A floor robot leans its nose on one small swivelling wheel, which is the part wanted here, 100,000 times a year. It runs on a 3 mm steel pin that lies 12 mm above the floor and 6 mm behind the swivel axis, between fork cheeks at least 16.4 mm apart; the fork leaves a radius of 13 mm free round the pin. The wheel rolls at up to 240 rpm, is twisted on the spot whenever the robot turns, takes the robot's whole 28 N for a moment as it drops off a sill, and works in grit, hair and damp without oil.

Running dry on a steel pin in damp and grit points to acetal, which slides well and takes up little water. It is injection moulded in one piece.

The pin's height fixes the radius at 12 mm. The tread is crowned and falls to 9.5 mm at both edges. It touches a hard floor in a narrow band, so it scrubs little when the fork swivels. The crown also gives each mould half its draft, with the parting at the middle.

The wheel is 16 mm wide, which leaves at least 0.4 mm between the cheeks. A 2 mm web joins rim and hub. Both sides are hollow, so the hub is not a solid lump that would sink.

The bore opens from 3.2 mm in the middle to 3.4 mm at its ends, because each half of the mould forms its own end.

The model, in CadQuery:

```python
"""Caster wheel, drawn lying on its side: the pin's axis is z, and the middle of the wheel is at the origin."""

import cadquery as cq

CASTER_R = 12
CASTER_W = 16


def make_caster_wheel():
    half = CASTER_W / 2
    wheel = (
        cq.Workplane("XZ")
        .moveTo(CASTER_R - 2.5, -half)
        .threePointArc((CASTER_R, 0), (CASTER_R - 2.5, half))
        .lineTo(CASTER_R - 3.6, half)
        .lineTo(CASTER_R - 3.8, 1)
        .lineTo(3.3, 1)
        .lineTo(3.2, half)
        .lineTo(1.7, half)
        .lineTo(1.6, 0)
        .lineTo(1.7, -half)
        .lineTo(3.2, -half)
        .lineTo(3.3, -1)
        .lineTo(CASTER_R - 3.8, -1)
        .lineTo(CASTER_R - 3.6, -half)
        .close()
        .revolve(360, (0, 0, 0), (0, 1, 0))
    )
    return wheel


result = make_caster_wheel()
```
